Inside a cast robot link, a toothed belt runs over a pulley. The pulley is fitted through a round opening, which this part closes so that belt dust stays out of the cleanroom.

Requirements, from the centre of the opening:

- The opening is 242 mm across. The machined rim round it is flat and 283 mm across.
- The rim has six M5 threads, 17 mm deep, on a 260 mm circle.
- A film of sealant goes between rim and part.
- It carries no load but its own weight, and swings with the link.
- It comes off for work on the belt and must go back on without distortion.
- 150 a year.

Nothing loads this cover; it only has to lie flat on its rim and stay tight. A disc of 3 mm aluminium 5052-H32 does that, cut by laser with its holes in the same run, then painted. It needs no bend and no tool of its own.

The disc is 280 mm across. It overlaps the opening by 19 mm all round, which gives the sealant a broad seat, and stays just inside the rim's edge, so that no lip stands out.

The six holes are 5.5 mm for M5 and leave 7 mm of metal to the edge. Neighbouring screws are 130 mm apart. A screw 10 mm long still gets 7 mm into its thread.

CAD program (CadQuery, mm):

```python
"""Back cover."""

import cadquery as cq

SHEET = 3  # flat covers; all covers close on machined rims, with a film of sealant that isn't drawn
CLEAR = {4: 4.5, 5: 5.5, 6: 6.6, 8: 9, 10: 11, 12: 13.5, 16: 17.5}
BACK_COVER = 140

result = (
    cq.Workplane("XY")
    .circle(BACK_COVER)
    .polarArray(260 / 2, 30, 360, 6)
    .circle(CLEAR[5] / 2)
    .extrude(SHEET)
)
```
